Under each lift motor of a drone there is a small housing with the motor's speed controller inside. Your part closes that housing from below and carries the controller, which has no other way to shed its heat. Six hundred a year.

The controller is 36 x 21 mm and is stuck down flat at the centre. It feeds a motor that takes up to 30 A in short bursts, and air must be able to pass beside it.

Measured from the housing's axis, the recess for your part is 62.6 mm across and 3 mm deep. Its floor is a rim round an opening 47 mm across, into the housing. Flush with that rim end four posts on a 55 mm circle, at 45 degrees to the controller's long side, for 2.2 mm tapping screws.

It faces the ground, in the rotor's downwash, with dust and grit. Mechanics take it off to change a controller.

The controller's heat has to leave through this plate, so it is aluminium 6061: a disc 62 mm across and 1 mm thick, with the controller bonded flat on its inner face and the rotor's wash on its outer one. A plastic lid would trap the heat.

Air passes through four slots, each 2.5 mm wide. The controller's edge is 10.5 mm from the middle. The first pair of slots, 26 mm long, lies at 14 mm, so it begins 2.25 mm outside that edge and leaves the metal under the controller whole. The second pair, 18 mm long, lies at 19 mm, where the opening above is narrower: its ends reach 21.8 mm from the middle, and the rim begins at 23.5 mm. Slots this narrow keep larger grit out.

Four 2.4 mm holes match the posts. With the screws out, cover and controller come down together.

The piece is flat, so a laser cuts it complete. It is then tumbled and anodised, since it faces wet grass and dust.

CAD program (CadQuery, mm):

```python
"""Mount cover. Closes the mount from below, and is the controller's heat sink."""

import cadquery as cq

COVER_D = 62
COVER_T = 1
COVER_PCD = 55
M2_CLEAR = 2.4

cover = (
    cq.Workplane("XY")
    .circle(COVER_D / 2)
    .extrude(COVER_T)
    .cut(
        cq.Workplane("XY")
        .polarArray(COVER_PCD / 2, 45, 360, 4)
        .circle(M2_CLEAR / 2)
        .extrude(COVER_T)
    )
)

for y, length in ((14, 26), (19, 18)):
    slots = cq.Workplane("XY").pushPoints([(0, -y), (0, y)]).slot2D(length, 2.5).extrude(COVER_T)
    cover = cover.cut(slots)

result = cover
```
